A ring is needed to hold the front glass of an underwater lamp, at 100 m depth in sea water. The glass measures 23 x 3 mm. With its inner face as datum, the lamp's body behind it has an M24 x 0.75 external thread from 1.45 to 4 mm back. The lamp is pushed from behind into a plastic shell: the hole round it tapers from 26.5 to 26.2 mm, and ends 4 mm in front of the datum at a lip with a 21.6 mm opening, against which the ring comes to rest. Light leaves the reflector through a 15.9 mm mouth just behind the glass. The ring is tightened by hand, and 4,000 are made a year.

Depth pressure pushes the glass inward, so the ring only has to press it home at the surface. That allows thin walls, which the room demands: between a 24 mm thread and a 26.2 mm hole there is only 1.1 mm. The ring is 26 mm outside.

Its front lip is 1 mm thick and ends flush with the shell's stop. It overlaps the glass by 2.5 mm all round and leaves an 18 mm opening, wider than the reflector's mouth. A 23.2 mm bore centres the glass. Between bore and thread lies a 1.6 mm wide relief, so that the threading tool can run out. About three turns of thread engage.

I turn it from 6061 bar and hard anodise it. The grip's fine knurl, which the model leaves out, is rolled while the bar is still solid, because a 1 mm wall would give way under the knurling wheels. Rolling also raises the metal: a straight knurl of 0.5 mm pitch adds about 0.25 mm to the diameter, and a bar of 26 mm would then jam in the 26.2 mm hole. So the bar is first turned to 25.75 mm, and the knurl's crests end at 26 mm. Then it is bored, threaded and parted off.

The model, in CadQuery:

```python
"""Lamp bezel. Z points forward, out of the lamp, and the glass's inner face lies at Z = 155."""

import cadquery as cq

LAMP_APERTURE_R = 9
LAMP_SHOULDER = 151
LAMP_FACE = 159
LAMP_R = 13
LAMP_THREAD = 24
LAMP_GLASS_D = 23
LAMP_GLASS_T = 3

LAMP_LAND = LAMP_FACE - 1 - LAMP_GLASS_T
LAMP_BORE_R, LAMP_MOUTH = LAMP_GLASS_D / 2 + 0.1, LAMP_SHOULDER - 0.3
LAMP_RELIEF = [(LAMP_THREAD / 2 + 0.1, z) for z in (LAMP_LAND + 0.8, LAMP_LAND - 0.8)]
LAMP_BEZEL_SECTION = [
    (LAMP_THREAD / 2, LAMP_MOUTH),
    (LAMP_R, LAMP_MOUTH),
    (LAMP_R, LAMP_FACE - 0.3),
    (LAMP_R - 0.3, LAMP_FACE),
    (LAMP_APERTURE_R, LAMP_FACE),
    (LAMP_APERTURE_R, LAMP_LAND + LAMP_GLASS_T),
    (LAMP_BORE_R, LAMP_LAND + LAMP_GLASS_T),
    (LAMP_BORE_R, LAMP_RELIEF[0][1]),
    *LAMP_RELIEF,
    (LAMP_THREAD / 2, LAMP_RELIEF[1][1]),
]

bezel = (
    cq.Workplane("XZ")
    .polyline(LAMP_BEZEL_SECTION)
    .close()
    .revolve(360, (0, 0, 0), (0, 1, 0))
)

result = bezel
```
